- Cross member of a vehicle frame. It carries one edge of a robot arm's base plate and the inner rail of a tray conveyor.
- Datum: middle of the span, x across the vehicle, y = 0 on the centreline of the posts, top face z = 0.
- It is welded between two side rails, 40 mm high, whose inner faces are 716 mm apart. The tops are flush.
- The arm plate, 360 mm long in x, is welded on top and ends at y = -22, coming from the -y side.
- The conveyor rail's foot covers y = -20 to +8. Its M5 screws come from above at x = ±112 and ±303, y = -6, and reach 10 mm below the top.
- A 3 mm cable in a soft 8.2 mm sleeve passes straight down at x = 318, y = 5.
- Load: 1,200 N from an arm stop and 650 N from the conveyor.
- Indoors; 100 a year.

The member has to support two things side by side and be welded flush between the rails. I saw it from 80 x 40 x 5 box section in S235, 716 long.

A 40 wide tube has only 26 mm of flat top between its rounded corners, less than the conveyor rail's foot alone. With 80, the tube reaches from y = -40 to +40, so the arm plate gets 18 mm of overlap and the conveyor rail's whole foot is supported. The height of 40 matches the side rails. Between the arm plate's edge and the conveyor rail only 2 mm are left, too little for a weld bead. The plate is therefore welded from below, along the tube's -y side, and at its two ends where they cross the tube.

With all 1,850 N at mid-span and free ends, the moment is 1,850 x 0.716 / 4 = 331 N m. The section modulus is about 12,800 mm³, so the stress is 26 MPa and the sag about 0.26 mm.

The 5 mm wall gives the four M5 threads one diameter of engagement, so no nuts are needed inside the tube. The 8 mm cable hole goes through both walls. Threads and hole are made in a jig after welding, so that weld shrinkage does not move them.

The model, in OpenSCAD:

```openscad
// Bridge tube. The origin is the middle of the section, so the top face is at z = 20.

$fn = 96;

WIDTH = 800;
SHEET = 2;
SIDE = WIDTH / 2;
TUBE = 40;
WIDE_TUBE = 80;
TUBE_WALL = 5;  // the wall takes one diameter of M5
TUBE_RADIUS = 7;
FRAME_X = SIDE - SHEET;
INNER_X = FRAME_X - TUBE;
MID_POST_Y = 196;
SLEEVE_HOLE = 8;
DECK_Y = 422;
RAIL_GAP = 436;
RAIL_W = 28;
RAIL_SCREWS = [-303, -112, 112, 303];
LEAD_X = 318;
LEAD_POCKET = [[312, 342], 36, 6];
LEAD_Y = DECK_Y - (RAIL_GAP + LEAD_POCKET[2]) / 2;
RAIL_Y = DECK_Y - RAIL_GAP / 2 - RAIL_W / 2;
eps = 0.01;

module rounded_rectangle(w, h, r) {
    offset(r = r)
        square([w - 2 * r, h - 2 * r], center = true);
}

// Box section along z, centred on the origin.
module box_tube(w, h, length) {
    linear_extrude(length, center = true)
        difference() {
            rounded_rectangle(w, h, TUBE_RADIUS);
            rounded_rectangle(w - 2 * TUBE_WALL, h - 2 * TUBE_WALL, TUBE_RADIUS - TUBE_WALL);
        }
}

// Holes drilled down from their places, open at both ends.
module drilled(places, d, depth) {
    for (p = places)
        translate([p.x, p.y, p.z - depth - eps])
            cylinder(d = d, h = depth + 2 * eps);
}

difference() {
    rotate([90, 0, 90])
        box_tube(WIDE_TUBE, TUBE, 2 * INNER_X);

    // M5 threads
    drilled([for (x = RAIL_SCREWS) [x, RAIL_Y - MID_POST_Y, TUBE / 2]], 5, TUBE_WALL + 1);
    drilled([[LEAD_X, LEAD_Y - MID_POST_Y, TUBE / 2]], SLEEVE_HOLE, TUBE);
}
```
